- The ring that a user turns, in gloves, to set a centrifuge's speed and time. It turns round a display that stands still.
- All positions run forward from the shoulder on the encoder's hollow shaft.
- Encoder shaft: 15 mm outside, 5 mm long, with a slot 2 mm wide and 0.8 mm deep along it. The shoulder is 17 mm across.
- Housing: a round boss, 31.6 mm across with a 28.8 mm bore, ends at 3.5 mm. The ring mustn't rub on it.
- Display carrier: a fixed disc of 27.6 mm diameter from 5.8 to 11 mm, fitted after the ring and held through the hollow shaft.
- Turning: endless, 12° a step, against a detent of about 20 N mm.
- Wiped with 70% ethanol at 5 to 40 °C; 10,000 needed a year.

The display fills the middle, so the ring has to reach the encoder from behind it. A sleeve with a 15.2 mm bore slips over the shaft, a 1.5 mm flange runs outward behind the carrier, and a rim comes forward round it to finish flush at 11 mm.

The sleeve rests on the encoder's shoulder, and the carrier's disc sits 0.5 mm in front of the flange. That traps the ring without a screw or glue. Sitting square, it clears the boss by 0.3 mm and the carrier by 0.5 mm, or just under 0.4 mm at the rounded corner. A push on one side of the rim can rock it about the shoulder's edge until it touches the carrier, after at most 0.5 / (13.8 + 8.5) rad ≈ 1.3°. Its outer edge, 7.2 mm outside the shoulder, then comes at most 7.2 × 0.5 / 22.3 ≈ 0.16 mm nearer the boss, so it never rubs there.

A key 1.8 mm wide drives the shaft through its slot. The 0.2 mm of play is 0.2 / 7.2 rad ≈ 1.6°, small beside a 12° step. At 31 mm across, the grip needs only 20 / 15.5 ≈ 1.3 N at the rim, easy in gloves.

It is moulded in ABS, with walls of 1.1 to 1.6 mm, 0.8 mm radii where the flange meets sleeve and rim, and draft on the rim.

The part in build123d (millimetres):

```python
"""Knob ring. z runs forward, and the encoder's shoulder, from which the brief measures, is at z = 7."""

from build123d import *

PLAY = 0.2
KNOB_L = 18
CUP_L = 10.5
RING_R = 15.5
RING_BORE_R = 14.3
RING_CORNER = 0.8
ENCODER_D = 15
ENCODER_SHOULDER = 7
RING_Z = CUP_L + 0.3


def turned(*points):
    """A solid of revolution about z through the points (r, z); (r, z, radius) rounds that corner."""
    with BuildPart() as body:
        with BuildSketch(Plane.XZ) as profile:
            Polygon(*[p[:2] for p in points], align=None)
            for r, z, radius in [p for p in points if len(p) == 3]:
                fillet(profile.vertices().sort_by_distance((r, z, 0))[0], radius)
        revolve()
    return body.part


def block(x0, x1, y0, y1, z0, z1, draft=0):
    """A box that narrows by its draft from z0 toward z1."""
    with BuildPart() as body:
        with BuildSketch(Plane.XY.offset(z0)), Locations(((x0 + x1) / 2, (y0 + y1) / 2)):
            Rectangle(x1 - x0, y1 - y0)
        extrude(amount=z1 - z0, taper=draft)
    return body.part


bore = (ENCODER_D + PLAY) / 2  # keyed, and shut in between the encoder's shoulder and the display carrier
with BuildPart() as ring:
    add(turned((bore, ENCODER_SHOULDER), (bore + 1.5, ENCODER_SHOULDER), (bore + 1.6, RING_Z, RING_CORNER), (RING_R + 0.2, RING_Z), (RING_R, KNOB_L, 0.4),
               (RING_BORE_R + 0.1, KNOB_L), (RING_BORE_R, RING_Z + 1.5, RING_CORNER), (bore, RING_Z + 1.5)))
    add(block(-0.9, 0.9, bore - 0.7, bore + 0.5, ENCODER_SHOULDER, RING_Z + 1.5))  # key

result = ring.part
```
